Three parallel steel shafts cross the torso of a walking toy. The legs swing on the upper one, and the torso rests on the two lower ones. One spacer on each side of the torso's middle ties them together; 400,000 a year.

Measured from the upper shaft's axis at the middle plane, x outward:

- Upper shaft: 5 mm. Lower shafts: 3 mm, 8.2 mm below and 6.2 mm before and behind.
- A crank's hub, 13 mm across, turns on the upper axis from x = 19.8 outward.
- The torso's wall begins at x = 25.1. The lower shafts lie there in notches that are open toward each other.
- When a leg is forced against its stop, one lower shaft is pushed toward the other with up to 130 N at the spacer.
- The spacer must find its own place along the shafts, slide on by hand and leave the crank free.

The open notches can't hold a shaft that is pushed toward its neighbour, so the spacer has to. It is moulded in ABS with all three bores along the mould's opening.

Two eyes, 5.8 mm across and 5.8 mm long, hold the lower shafts. They end at x = 22.8, close to the wall, so that little shaft is left to bend. They clear the crank's hub by 0.9 mm. A bar about 2.1 mm high joins them: 130 N / 12.4 mm² is about 10 N/mm². The bar lies 1 mm below the shafts' axes, so the push also tries to bow it: left free, 130 N mm / 4.4 mm³ would add about 30 N/mm² at its upper edge. That makes about 40 N/mm² in all, close to the yield point of ABS. A strut, 2.4 x 2.6 mm, takes part of this bending: it holds the bar's middle to the upper shaft.

A sleeve on the upper shaft runs from x = 0.1 to 19.6. Between the other spacer and the crank's hub it has 0.2 mm at each end, which sets its place. The bores are tightest at their outer ends, 5.08 and 3.05 mm, and widen inward as draft. Chamfers lead the shafts in.

The model, in build123d:

```python
"""Shaft spacer."""

import math
from functools import cache
from itertools import accumulate
from build123d import *

OUTER = ((0, 1, 0), (0, 0, 1), (1, 0, 0))
DRAFT = 1
RIB_DRAFT = 0.6
RIB = 1.2
LEAD_IN = 0.3


def tan(degrees):
    return math.tan(math.radians(degrees))


def spot(side, u, v, w):
    return Vector(side[0]) * u + Vector(side[1]) * v + Vector(side[2]) * w


def oblong(u0, u1, v0, v1, r=0):
    return [(u0, v0, r), (u1, v0, r), (u1, v1, r), (u0, v1, r)]


def inset(outline, by):
    """The outline moved inward all round; corner radii follow."""
    ring = [Vector(*p[:2]) for p in outline]
    turn = math.copysign(1, sum(a.cross(b).Z for a, b in zip(ring, ring[1:] + ring[:1])))
    out = []
    for p, a, b, c in zip(outline, ring[-1:] + ring[:-1], ring, ring[1:] + ring[:1]):
        n1, n2 = (Vector(-d.Y, d.X).normalized() * turn for d in (b - a, c - b))
        q = b + (n1 + n2) * (by / (1 + n1.dot(n2)))
        bend = math.copysign(1, n1.cross(n2).Z * turn)
        out.append((q.X, q.Y, max(p[2] - bend * by, 0.2)) if len(p) > 2 and p[2] else (q.X, q.Y))
    return out


def contour(side, outline, w):
    """Straight lines through the corners (u, v) or (u, v, radius)."""
    ring = [spot(side, *p[:2], w) for p in outline]
    ends, edges = [], []
    for p, a, b, c in zip(outline, ring[-1:] + ring[:-1], ring, ring[1:] + ring[:1]):
        r, back, on = p[2] if len(p) > 2 else 0, (a - b).normalized(), (c - b).normalized()
        half = math.radians(back.get_angle(on)) / 2
        ends.append((b + back * (r / math.tan(half)), b + (back + on).normalized() * (r / math.sin(half) - r), b + on * (r / math.tan(half))))
    for (a, m, b), following in zip(ends, ends[1:] + ends[:1]):
        if (a - b).length > 1e-6:
            edges.append(Edge.make_three_point_arc(a, m, b))
        edges.append(Edge.make_line(b, following[0]))
    return Wire(edges)


def curve(side, outline, w, like=None):
    """One smooth closed curve through the points."""
    like = like or outline
    run = [0, *accumulate(math.dist(a[:2], b[:2]) for a, b in zip(like, like[1:] + like[:1]))]
    return Wire([Edge.make_spline([spot(side, *p[:2], w) for p in outline], periodic=True, parameters=run)])


def prism(side, outline, w0, w1, draft=DRAFT, smooth=False):
    """The outline, true at w0, drawn to w1; it narrows on the way by the draft, or widens if that is negative."""
    far = inset(outline, abs(w1 - w0) * tan(draft))
    wires = [curve(side, outline, w0), curve(side, far, w1, outline)] if smooth else [contour(side, outline, w0), contour(side, far, w1)]
    return Solid.make_loft(wires, ruled=True)


def peg(side, at, d, w0, w1, draft=RIB_DRAFT):
    """A round boss or hole, d across at w0; it narrows toward w1 by the draft, or widens if that is negative."""
    base = Plane(spot(side, *at, w0), x_dir=spot(side, 0.6, 0.8, 0), z_dir=spot(side, 0, 0, w1 - w0))
    high = abs(w1 - w0)
    return Solid.make_cone(d / 2, d / 2 - high * tan(draft), high, base) if draft else Solid.make_cylinder(d / 2, high, base)


def pair(u, v):
    return [(u, v), (-u, v)]


def mouth(side, at, d, w, into, wide=LEAD_IN):
    """The chamfer that leads into a hole, which starts at w and runs the way into (1 or -1)."""
    return peg(side, at, d + 2 * wide + 0.2, w - into * 0.1, w + into * (wide + 0.2), 45)


def remove(*solids):
    add(list(solids), mode=Mode.SUBTRACT)


PLAY = 0.2
HIP_Z = 75
HIP_SHAFT_D, LINK_SHAFT_D = 5, 3
LINK_Y, LINK_Z = 6.2, 66.8  # the torso stands on a link shaft before and one behind the hips
LINK_TOPS = pair(-LINK_Y, LINK_Z)
CRANK_HUB_X = (19.8, 24.8)
SPACER_X, SPACER_EYE = (17, CRANK_HUB_X[0] - PLAY, 22.8), 5.8


@cache
def make_shaft_spacer():
    """Two of these join the three shafts into one frame. The bar keeps the lower (link) shafts in their notches when a leg strikes its stop; the strut holds the bar's middle.

    Origin: on the floor under the middle of the upper (hip) shaft, whose axis is at z = 75; x runs outward.
    """
    x0, x1, x2 = SPACER_X
    with BuildPart() as spacer:
        add([peg(OUTER, (0, HIP_Z), HIP_SHAFT_D + 3, x0, end) for end in (x1, PLAY / 2)])
        add(prism(OUTER, oblong(-RIB, RIB, LINK_Z - 1, HIP_Z), x0, x1, 0))
        add(prism(OUTER, oblong(-LINK_Y, LINK_Y, LINK_Z - 2.1, LINK_Z + 0.1), x0, x2, RIB_DRAFT))
        add([peg(OUTER, at, SPACER_EYE, x0, x2) for at in LINK_TOPS])
        remove(peg(OUTER, (0, HIP_Z), HIP_SHAFT_D + 0.08, x1, 0, -RIB_DRAFT), *(peg(OUTER, at, LINK_SHAFT_D + 0.05, x2, x0, -RIB_DRAFT) for at in LINK_TOPS))
        remove(mouth(OUTER, (0, HIP_Z), HIP_SHAFT_D + 0.08, x1, -1), *(mouth(OUTER, at, LINK_SHAFT_D + 0.1, x, into) for at in LINK_TOPS for x, into in ((x0, 1), (x2, -1))))
    return spacer.part


result = make_shaft_spacer()
```
